A small camera has a domed clear window at the end of its barrel, and something must hold the window down and frame it. Measure z outward from the floor of the barrel's recess, which is 13.3 mm across and 2 mm deep.

The window stands on that floor. Its flange is 11.2 mm across and 1 mm thick. Above the flange it is 9.8 mm across, and the dome peaks at z 2.2. The window must not rattle, even though its flange and the recess vary by a tenth or so. Fingers push the camera's nose with up to 5 N, and it gets set down on tables, so the dome should not be what touches first. The camera looks out through the full dome. No screws fit here. 100,000 a year.

The window must be clamped whatever the tolerances do, so the bezel touches only the flange. It is a stepped ABS ring, injection moulded, whose inner step bears on the flange at z 1 over a land 0.6 mm wide. Its foot stops 0.3 mm above the recess floor. If the foot reached the floor, a thin flange would be left loose.

The ring is 13.2 mm across, which leaves 0.05 mm a side for the glue that holds it in the recess. The foot's bore is 11.4 mm and the upper bore 10.0 mm, so both clear the window. The top lies at z 2.3, 0.1 mm above the dome, so a flat table meets the ring first. A chamfer inside the top edge opens the view, and a small one outside removes the sharp corner. The gate goes on the foot's underside, hidden by the barrel, and is trimmed to a stub of 0.1 mm at most, which the 0.3 mm gap takes even if the flange is a tenth thin. On the outer rim, a stub would use up the 0.05 mm left for the glue and could jam the ring before it reaches the flange.

The part in OpenSCAD (millimetres):

```openscad
// Lens bezel. z = 0 on the floor of the barrel's recess.

$fn = 96;

BEZEL_D = 13.2;
BEZEL_H = 2;
WINDOW_D = 9.8;
WINDOW_FLANGE = 11.2;
WINDOW_FLANGE_T = 1;
BEZEL_GAP = 0.3;  // under the bezel's foot, so that it bears on the window's flange alone

module bezel() {
    flange = WINDOW_FLANGE / 2 + 0.1;
    rim = WINDOW_D / 2 + 0.1;
    top = BEZEL_H + 0.3;

    rotate_extrude()
        polygon([
            [flange, BEZEL_GAP],
            [BEZEL_D / 2, BEZEL_GAP],
            [BEZEL_D / 2 - 0.05, top - 0.3],
            [BEZEL_D / 2 - 0.35, top],
            [rim + 0.4, top],
            [rim, top - 0.5],
            [rim, WINDOW_FLANGE_T],
            [flange - 0.02, WINDOW_FLANGE_T]
        ]);
}

bezel();
```
